A servo levels a drone's camera in roll. This gear is fixed to the yoke above, and the servo's block swings about it by ±30°. Distances are from the block's face.

- Block: a plain bush, 4 mm bore and 3 mm long, flush with the face. This part also carries its end of the roll axis in that bush.
- Yoke: a lug 3 mm thick, its inner face at 4.5 mm, with four 2.2 mm holes on a 9 mm circle.
- Pinion: 12 teeth, module 0.5, 20° pressure angle, profile shift +0.4, hardened steel. Its axis is 13 mm away, and its teeth lie from 0.3 to 4.3 mm.
- The servo stalls at 0.52 N m.
- Bearing load: half of a 1.4 kg mount, about 30 N at touchdown, besides the force of the teeth.
- Open to damp air; little play allowed. 200 a year.

With 13 mm between axes and module 0.5, the pair needs 52 teeth, so the wheel has 40. A shift of -0.4 matches the pinion and keeps the centre distance.

In a stall the teeth carry 0.52 N m / 3 mm = 173 N. Over the 3.8 mm of face in mesh and module 0.5 that is nominally 91 MPa, which the shape of the root multiplies several times. So the wheel is 420 stainless, hobbed and then hardened; it also resists damp.

The axle is a stub in one piece with the wheel, so teeth and bearing share one axis. It is ground to 3.96 mm for the bush. Its 0.5 mm root fillet lies in the gap between wheel and block, clear of the bush.

Four M2 threads, tapped before hardening, hold the wheel to the lug. As 40 divides by four, the wheel can be turned by a quarter to bring unworn teeth into mesh.

The part in build123d (millimetres):

```python
"""Roll wheel. z = 0 is the top of the servo's case; the block's face is at z = 3.5, and z points to the yoke's lug."""

from math import acos, cos, degrees, pi, radians, sin, tan
from build123d import *

GLUE = 0.1  # here only a tolerance, to find the edge for the fillet
RUNNING = 0.04  # off the shaft of a running fit
LEAD_IN = 0.4
PRESSURE_ANGLE, BACKLASH = 20, 0.025  # off each gear's teeth
GEARS = {"roll": (0.5, 12, 40, 0.4), "pitch": (0.6, 14, 34, 0.35)}  # module, teeth of pinion and wheel, and the pinion's shift
GEAR_WALL, GEAR_Z, GEAR_W, WHEEL_PCD = 3.5, 4, 4, 9  # from the top of the servo's case
JOURNAL_D, JOURNAL_FILLET, JOURNAL_BUSH = 4, 0.5, (5.5, 3)  # each wheel's stub, and its bush's outside and length


def polar(r, angle):
    return r * cos(radians(angle)), r * sin(radians(angle))


def half_section(points):
    """The half section of a round piece about z, from (diameter, z) points."""
    with BuildSketch(Plane.XZ) as section:
        Polygon(*[(d / 2, z) for d, z in points], align=None)
    return section.sketch


WHEEL_HOLES = [polar(WHEEL_PCD / 2, a) for a in (45, 135, 225, 315)]


def gear_outline(module, teeth, shift):
    """Involute teeth; one lies on +x."""
    angle, r = radians(PRESSURE_ANGLE), module * teeth / 2
    base, tip, root = r * cos(angle), r + module * (1 + shift), r - module * (1.25 - shift)
    half = (pi / 2 + 2 * shift * tan(angle) - BACKLASH / module) / teeth + tan(angle) - angle
    low = max(base, root)
    flank = [(at, degrees(half - tan(acos(base / at)) + acos(base / at))) for at in (low, (low + tip) / 2, tip)]
    up, down = ([polar(at, s * turn) for at, turn in flank] for s in (1, -1))
    with BuildSketch(mode=Mode.PRIVATE) as tooth:
        with BuildLine():
            ThreePointArc(*up)
            ThreePointArc(up[-1], (tip, 0), down[-1])
            ThreePointArc(*down)
            Polyline(down[0], polar(root - module, -flank[0][1]), polar(root - module, flank[0][1]), up[0])
        make_face()
    with BuildSketch() as gear:
        Circle(root)
        with PolarLocations(0, teeth):
            add(tooth.sketch)
    return gear.sketch


axis = "roll"

module, _, teeth, shift = GEARS[axis]
d, end = JOURNAL_D - RUNNING, GEAR_WALL - JOURNAL_BUSH[1]
with BuildPart() as wheel:
    with BuildSketch(Plane.XY.offset(GEAR_Z)):
        add(gear_outline(module, teeth, -shift))
    extrude(amount=GEAR_W)
    revolve(half_section([(0, end), (d - 2 * LEAD_IN, end), (d, end + LEAD_IN), (d, GEAR_Z), (0, GEAR_Z)]), Axis.Z)
    fillet([e for e in wheel.edges().filter_by(GeomType.CIRCLE) if e.is_closed and abs(e.center().Z - GEAR_Z) < GLUE], JOURNAL_FILLET)
    with Locations(*[(x, y, GEAR_Z + GEAR_W) for x, y in WHEEL_HOLES]):
        Hole(2 / 2, GEAR_W)  # M2

result = wheel.part
```
